The upper frame of a factory robot carries the load deck. It stands on six posts of 40 mm square tube and must come off the chassis for major repairs. Design the piece that joins a post to the chassis plate.

- The post stands on its centre and is closed at the top.
- Chassis plate: two M8 threads, 40 mm ahead of and behind the post's centre. At two of the six posts an 8 mm dowel also stands 10 mm out of the plate on the centre.
- Braking puts up to 70 Nm fore and aft into the joint; hoisting the robot by its frame pulls up to 1 kN.
- The frame is welded and will distort; all six joints must still meet the chassis pattern.
- Quantity: 600 a year.

Distortion decides the order of work. The foot is laser-cut from S235 plate without its holes and welded under the post, and then all six are drilled together in one jig.

It measures 110 x 56 mm. The screws lie 20 mm outside the post's faces, which leaves room for the weld and a 13 mm screw head. Under 70 Nm the foot pivots on its far edge, 95 mm from the screw, so the screw pulls with about 740 N. The same force presses on the far edge, 35 mm from the post's face, and bends the plate there with 26 Nm; 8 mm thickness gives 43 MPa.

The 9 mm holes clear the M8 screws. The centre hole of 8.3 mm slips over the dowel where there is one, and everywhere vents the post while it is coated.

The model, in FreeCAD:

```python
"""Foot."""

import FreeCAD as App
import Part
from FreeCAD import Vector

PLATE = 8
CLEAR = {3: 3.4, 4: 4.5, 5: 5.5, 6: 6.6, 8: 9, 10: 11}  # ISO 273 clearance holes
ENDS = (-1, 1)  # front and rear
FOOT = (110, 56)
FOOT_PITCH = 80
DOWEL_D = 8


def slab(a, b, w, h, r):
    box = Part.makeBox(w, h, b - a, Vector(-w / 2, -h / 2, a))
    corners = [e for e in box.Edges if e.BoundBox.ZLength > (b - a) / 2]
    return box.makeFillet(r, corners)


def holes(a, b, d, at=((0, 0),)):
    return [Part.makeCylinder(d / 2, b - a, Vector(x, y, a)) for x, y in at]


part = slab(0, PLATE, *FOOT, 6)
part = part.cut(holes(0, PLATE, CLEAR[8], [(e * FOOT_PITCH / 2, 0) for e in ENDS]))
part = part.cut(holes(0, PLATE, DOWEL_D + 0.3))  # takes a dowel and vents the post

result = part
Part.show(result)
```
